The lid covers a putty and paint hopper inside a robot's cabinet and comes off every day for washing, by hand.

- Datum: the hopper's centre at rim level; y runs along it, with the service door at −y.
- The long walls are 242 apart over their outsides. The rim is flat, and turned in 24 along the long walls over an outer bend radius of 4.
- Frame rails cross at both ends, with inner faces at y ±358 and tops 2 below the rim. Screw heads on the rim begin at y ±368.
- The door opening is 338 wide, from 125 behind the hopper's centreline to 213 in front of it. Hoses hang in it from 129 in front.
- A strainer basket, 170 across and 110 deep with a 190 flange, hangs at y −250 on the centreline, and holds about 3.3 kg of putty.
- A level sensor with a 22 stem sits at y −70, 61 forward of the centreline.
- The robot drives and brakes with the lid in place.
- 100 a year.

No tools means no screws, so the lid lies loose and its shape has to keep it in place. Skirts along both long sides reach 12 mm below the rim, outside the walls, with 0.5 mm of play each. They also stiffen the 2 mm sheet when it is carried; in place, the rim bears it to within 12 mm of the strainer's hole on both sides. They stop at y ±355, so they drop between the frame rails.

The top runs on to y ±366, just short of the screw heads. At the door end it turns up 25 mm as a grip. The strainer is lifted out first and the sensor unplugged. Then the lid is lifted clear of its skirts and drawn out; at 247 mm wide it passes 1.5 mm from the rear door post and about 5 mm from the hoses.

Stainless 304 stands daily washing without a coat that scrapers would chip. It is laser cut, deburred and bent, and weighs about 2.8 kg. Square corners and bare edges would cut the hands that lift and wash it, so the free corners of the top and the grip are rounded to 5 mm, and all edges, also those of the holes, are deburred on both faces and broken by 0.3 mm before bending. The skirts' lower corners are rounded to 3 mm only: toward the door, the skirts' ends stop the lid at the frame rail, whose face is flat from 6 mm below the rim, and 5 mm would leave 1 mm of flat against flat instead of 3 mm. The other way, the top's edge meets the screw heads first, after 2 mm. A 170.6 mm hole lets the strainer hang by its flange, and a 22.3 mm hole takes the sensor.

CAD program (CadQuery, mm):

```python
"""Hopper lid."""

import cadquery as cq


GAP = 1
HOPPER_X = (-442, -204)
HOPPER_HALF = 356
HOPPER_SHEET = 2
LID_HALF, LID_SKIRT, LID_GRIP = 366, 14, 25
LID_CORNER, SKIRT_CORNER = 5, 3  # radii, for the hands; the skirts' ends need their flat to stop at the frame rail by the door
STRAINER_AT = (sum(HOPPER_X) / 2, -250)
STRAINER_D = 170
LEVEL_AT = (-262, -70)


def make_hopper_lid():
    """Lies loose on the rim, which is at z = 0; x = 0 is 323 in front of the hopper's centre.

    Its skirts hang outside the long walls and between the frame rails; by its grip it is drawn out at the service door.
    All edges are deburred and broken by 0.3 before bending, which is not drawn."""
    thick = HOPPER_SHEET
    rear, front = HOPPER_X[0] - thick - GAP / 2, HOPPER_X[1] + thick + GAP / 2
    middle, width = (rear + front) / 2, front - rear
    length = 2 * (HOPPER_HALF - GAP)
    on_base = (True, True, False)

    # top with the two skirts; bends of inner radius thick
    inside = (
        cq.Workplane("XY", origin=(middle, 0, thick - LID_SKIRT))
        .box(width, length, LID_SKIRT - thick, centered=on_base)
        .edges("|Y and >Z").fillet(thick)
    )
    skirts = (
        cq.Workplane("XY", origin=(middle, 0, thick - LID_SKIRT))
        .box(width + 2 * thick, length, LID_SKIRT, centered=on_base)
        .edges("|Y and >Z").fillet(2 * thick)
        .cut(inside)
        .edges("|X and <Z").fillet(SKIRT_CORNER)
    )

    # top with the grip
    above = (
        cq.Workplane("XY", origin=(middle, thick, thick))
        .box(width - 4 * thick, 2 * LID_HALF, LID_GRIP, centered=on_base)
        .edges("|X and <Y and <Z").fillet(thick)
    )
    grip = (
        cq.Workplane("XY", origin=(middle, 0, 0))
        .box(width - 4 * thick, 2 * LID_HALF, LID_GRIP, centered=on_base)
        .edges("|X and <Y and <Z").fillet(2 * thick)
        .cut(above)
        # the grip's upper corners, and those of the top's far end
        .edges("(|Y and >Z) or (|Z and >Y)").fillet(LID_CORNER)
    )

    strainer_hole = cq.Workplane("XY").pushPoints([STRAINER_AT]).circle((STRAINER_D + 0.6) / 2).extrude(thick)
    level_hole = cq.Workplane("XY").pushPoints([LEVEL_AT]).circle(22.3 / 2).extrude(thick)
    return skirts.union(grip).cut(strainer_hole).cut(level_hole)


result = make_hopper_lid()
```
